- Guides the free end of a cabinet door's stay, and stops the door at 120°.
- Datum: the middle one of three pilot holes for 5.5 tapping screws, 250 apart, in the upright face of the door's lowest stiffener.
- The stay's runner is an upright bush, 12 across, on a line 20 from that face. It travels from 233.7 on one side (door shut) to 180.7 on the other (door stopped).
- Nylon washers, 24 across and 2.5 thick, slide on both sides of the track. The lower one's top lies 13.8 below the screws.
- The bush clamps 8.36 in all: both washers, a wave washer that works at 0.7, and the track.
- At the stop the stay pulls with 965 N, 19° off the track's line.
- Greased; indoors. 300 a year.

An angle is enough: one leg lies on the stiffener, the other carries the slot. The bush settles the thickness: 8.36 − 5 − 0.7 = 2.66, a stock gauge. Thicker sheet would flatten the wave washer that brakes the door.

The slot is 12.3 wide. At the open end it stops just where the bush stands at 120°, so the slot's end is the door's stop. At the shut end it runs 5 past the bush, so that it never holds the door off its gasket. The pull bears on 12 × 2.66 of edge with about 29 MPa, and 78 of metal lies behind it.

The sliding leg is 34 wide, so the 24 washers run on flat metal clear of the bend. The upright leg reaches 12 above the screws.

S235, laser cut, bent once and zinc plated: the washers would rub paint away.

The part in build123d (millimetres):

```python
"""Stay track. The origin lies on the runner's line, in the track's underside: 20 out from the stiffener's face and 13.84 below the middle screw. x runs toward the hinges, y away from the stiffener, z up."""

import math
from build123d import *

DEPTH = 600
FRONT = -DEPTH / 2
SKIN_T = 1.52
HEAVY_T = 2.66
TAPPING_CLEAR = 6.6


def row(count, pitch, middle=0):
    return [middle + (k - (count - 1) / 2) * pitch for k in range(count)]


HINGE_X = 486
HINGE_Y = -288
DOOR_SWING = 120  # the stay stops the door before its flange can lever on the leaves
STIFFENER_H = 20
DOOR_RAIL_Z = (294, 1240, 2000)
STAY_X = 260
STAY_Y = -225
STAY_Z = 275
STAY_L = 420
BUSH_D = 12
BUSH_PLAY = 0.3
FRICTION_T = 2.5
TRACK_X, TRACK_L, TRACK_W, TRACK_TOP, TRACK_IN, TRACK_OVER, TRACK_SCREWS = 75, 530, 34, 12, 20, 5, row(3, 250)
TRACK_Y, TRACK_Z = FRONT + SKIN_T + STIFFENER_H + TRACK_IN, STAY_Z + HEAVY_T + FRICTION_T


def stay_at(swing):
    """With the door open so far: where the stay's end stands along the track, and the stay's angle to the cabinet's front."""
    pivot = Vector(HINGE_X, HINGE_Y) + Vector(STAY_X - HINGE_X, STAY_Y - HINGE_Y).rotate(Axis.Z, -swing)
    slant = math.asin((pivot.Y - TRACK_Y) / STAY_L)
    return pivot.X - STAY_L * math.cos(slant), swing + math.degrees(slant)


(RUNNER_SHUT, STAY_SHUT), (RUNNER_OPEN, _) = stay_at(0), stay_at(DOOR_SWING)


def prism(sketch, start, end, plane=Plane.XY, mode=Mode.ADD, taper=0):
    """Extrudes a sketch along the plane's normal, from start to end."""
    extrude(plane.offset(start) * sketch, abs(end - start), dir=plane.z_dir * math.copysign(1, end - start), taper=taper, mode=mode)


def bosses(d, start, end, at=((0, 0),), plane=Plane.XY, mode=Mode.ADD):
    with BuildSketch() as s:
        with Locations(*at):
            Circle(d / 2)
    prism(s.sketch, start, end, plane, mode)


def holes(*sizes, **words):
    bosses(*sizes, **words, mode=Mode.SUBTRACT)


def slots(length, width, start, end, at, angle=0, plane=Plane.XY):
    with BuildSketch() as s:
        with Locations(*at):
            SlotOverall(length, width, rotation=angle)
    prism(s.sketch, start, end, plane, Mode.SUBTRACT)


def folded(points, t, radius=None):
    """Section of a folded sheet: the points run along one face, and the metal lies to their left."""
    near, radius = [Vector(p) for p in points], radius or t
    ways = [(b - a).normalized() for a, b in zip(near, near[1:])]
    lefts = [Vector(-w.Y, w.X) for w in (ways[0], *ways, ways[-1])]
    far = [p + (a + b) * (t / (1 + a.dot(b))) for p, a, b in zip(near, lefts, lefts[1:])]
    with BuildSketch() as s:
        Polygon(*near, *far[::-1], align=None)
        for k in range(1, len(near) - 1):
            outside, inside = (near[k], far[k]) if ways[k - 1].cross(ways[k]).Z > 0 else (far[k], near[k])
            fillet(s.vertices().sort_by_distance(inside)[0], radius)
            fillet(s.vertices().sort_by_distance(outside)[0], radius + t)
    return s.sketch


with BuildPart() as p:
    screws, near, far = DOOR_RAIL_Z[0] - TRACK_Z, RUNNER_OPEN + BUSH_D / 2, RUNNER_SHUT - BUSH_D / 2 - TRACK_OVER
    prism(folded([(-TRACK_IN, screws + TRACK_TOP), (-TRACK_IN, 0), (TRACK_W - TRACK_IN, 0)], HEAVY_T), -TRACK_L / 2, TRACK_L / 2, Plane.YZ)
    slots(near - far, BUSH_D + BUSH_PLAY, 0, HEAVY_T, [((near + far) / 2 - TRACK_X, 0)])
    holes(TAPPING_CLEAR, TRACK_IN - HEAVY_T, TRACK_IN, [(x, screws) for x in TRACK_SCREWS], Plane.XZ)

result = p.part
```
